This is the inner wall of a double-walled dryer barrel, in contact with the pellets. Resin is changed several times a week, so it must wipe clean.

Datum: upper face of the bottom ring, on the barrel's axis; angles from the front.
- Top ring: 524 mm bore, underside at 618.25 mm.
- Bottom ring: 528.4 mm bore, 3.42 mm thick, fixed to the cool outer wall. Under it a sponge seal, 2.5 mm thick as fitted with a 525.4 mm bore, must grip the liner.
- Door frame, outside the liner: leaves 206 mm by ±20° clear, centred at 170.85 mm.
- Air pipe: 69.85 mm, radial, at 90° and 465.85 mm. Round it run four radial M8 bolts, 47.4 mm above and below and 9.9° to either side.
- Pellets of 0.65 kg/L, filled to the top.
- Inside 140 °C, assembled at 20 °C.
- 800 a year.

The liner must stay smooth and grow with heat without straining the cool wall round it. I use bare 304 stainless, 1.21 mm thick: there is no paint for pellets to wear off. The sheet is laser-cut with all its openings, rolled to a 524 mm bore and butt-welded. The seam lies at the rear, away from doorway and pipe, and is ground smooth.

Hot, it is 626 × 17e-6 × 120 = 1.3 mm longer and 0.5 mm larger in radius. So it hangs from the top ring, and its lower end slides in the bottom ring with 1 mm of play all round. It reaches 8 mm below the datum, through the ring and the seal, and 2.1 mm beyond.

Even if the pellets pressed like a liquid, 650 × 9.81 × 0.62 = 4 kPa would give a hoop stress of 0.004 × 262/1.21 = 0.9 MPa away from the doorway.

The pipe's hole is 70.9 mm and the bolts' holes are 9 mm.

The part in CadQuery (millimetres):

```python
"""Barrel liner. Butt-welded at the rear, and the seam ground smooth. It hangs from the top ring, slides in the bottom ring and carries the door's frame."""

import math
import cadquery as cq

G18 = 1.21
G16 = 1.52
G12 = 2.66
G10 = 3.42
CLEAR = {3: 3.4, 4: 4.5, 5: 5.5, 6: 6.6, 8: 9, 12: 12.5, 16: 16.4, 20: 20.4}  # clearance holes
SEAL_T, SEAL_SQUEEZE = 3.5, 1  # silicone sponge of cones and lid
RIM_Z = 475.5
SEAL_Z = RIM_Z + G16 + G18
BARREL_Z = SEAL_Z + SEAL_T - SEAL_SQUEEZE + G10
BARREL_R = 275
LID_TOP = 1110
LID_STANDOFF = G10 + G12  # through the top ring, and as far above it as the lid's stiffener is thick
BARREL_TOP = LID_TOP - G16 - LID_STANDOFF
BARREL_H = BARREL_TOP - BARREL_Z
LINER_R = 262
LINER_SKIRT = 8
WOOL_R0 = LINER_R + G18
DOOR_Z = 655
OPENING_H, OPENING_HALF = 206, 20
INLET_Z = 950
INLET_BOLT_R = 67
INLET_BORE = 70.4


def polar(r, angle):
    return r * math.cos(math.radians(angle)), r * math.sin(math.radians(angle))


def inlet_bolts(d, r, z, reach=10):
    """The holes of the four radial bolts round the air inlet at height z."""
    tools = cq.Workplane()
    for k in range(4):
        u, v = polar(INLET_BOLT_R, 45 + 90 * k)
        outward = (*polar(1, math.degrees(u / BARREL_R)), 0)
        plane = cq.Plane(origin=(0, 0, z + v), xDir=(0, 0, 1), normal=outward)
        tools = tools.add(cq.Workplane(plane).workplane(offset=r - reach).circle(d / 2).extrude(2 * reach))
    return tools


liner = (
    cq.Workplane("XY", origin=(0, 0, -LINER_SKIRT))
    .circle(WOOL_R0)
    .circle(LINER_R)
    .extrude(BARREL_H + LINER_SKIRT)
)

# the door's opening, a sector about the front
opening = (
    cq.Workplane("XY", origin=(0, 0, DOOR_Z - BARREL_Z - OPENING_H / 2))
    .polyline([(0, 0), polar(2 * BARREL_R, -90 - OPENING_HALF), polar(2 * BARREL_R, -90 + OPENING_HALF)])
    .close()
    .extrude(OPENING_H)
)
liner = liner.cut(opening)

# the air inlet and its bolts
inlet_z = INLET_Z - BARREL_Z
inlet = cq.Workplane("YZ", origin=(0, 0, inlet_z)).circle((INLET_BORE + 0.5) / 2).extrude(BARREL_R + 1)
liner = liner.cut(inlet)
for bolt in inlet_bolts(CLEAR[8], LINER_R, inlet_z).vals():
    liner = liner.cut(cq.Workplane(obj=bolt))

result = liner
```
